Each of a cleaning robot's two drive motors lies on its side in a plastic chassis and needs something at its face to keep it from turning or sliding. From the motor's axis: the can is 27.7 mm across, with a 10 mm pilot 2.6 mm high and two M2.5 holes 8 mm above and below, 4.5 mm deep. The chassis has an upright slot in front of the face, 1.4 mm wide and 27.9 mm across at its floor, open at the top, with its floor 15.2 mm below the axis. Its walls are drafted, so at its mouth, 4 mm above the axis, it is 1.8 mm wide and 28.3 mm across. The middle of its front wall is open from top to floor, 11 mm wide at the top and 10.6 mm at the floor, for the pilot, the screw heads and the worm on the motor's shaft. A round cover closes over the can at 13.95 mm radius. The motor's reaction is 22 mN m at most. Assembly is straight down from above. We use 100,000 a year.

The reaction is small: it presses one end of the plate's flat foot, 12.35 mm from the axis, on the slot's floor, and 22 mN m over that lever is 1.8 N, which the cover returns from above. So the plate needs no screws into the chassis; it works as a key in the slot, and the cover keeps it down.

Galvanised steel sheet, 1.2 mm thick, leaves 0.2 mm of play at the slot's floor and 0.6 mm at its mouth, and lets an M2.5 x 4 screw reach 2.8 mm into the motor. The top follows the can's own radius, 13.85 mm, and so clears the round cover. The sides drop straight to the slot's floor, with 1.5 mm corners to lead it in. A 10.1 mm hole centres the plate on the pilot.

At 100,000 a year a flat shape like this is stamped: the screw holes first, then the pilot hole and the outline in one stroke.

The model, in CadQuery:

```python
"""Motor plate. Slides into the chassis; its origin lies on the motor's axis and +y is up."""

import cadquery as cq

WALL = 1.8
BOTTOM_Z = 20
FLOOR_Z = BOTTOM_Z + WALL
WHEEL_FACE_Z = (34, 40)
MOTOR_Z = sum(WHEEL_FACE_Z) / 2
MOTOR_D = 27.7
MOTOR_PILOT = 10
MOTOR_HOLES = 16
PLATE_T = 1.2

plate = (
    cq.Workplane("XY")
    .moveTo(-MOTOR_D / 2, 0)
    .lineTo(-MOTOR_D / 2, FLOOR_Z - MOTOR_Z)
    .lineTo(MOTOR_D / 2, FLOOR_Z - MOTOR_Z)
    .lineTo(MOTOR_D / 2, 0)
    .threePointArc((0, MOTOR_D / 2), (-MOTOR_D / 2, 0))
    .close()
    .extrude(PLATE_T)
    .edges("|Z")
    .edges("<Y")
    .fillet(1.5)
    .faces(">Z")
    .workplane(origin=(0, 0, 0))
    .hole(MOTOR_PILOT + 0.1)
    .faces(">Z")
    .workplane(origin=(0, 0, 0))
    .pushPoints([(0, -MOTOR_HOLES / 2), (0, MOTOR_HOLES / 2)])
    .hole(2.7)
)

result = plate
```
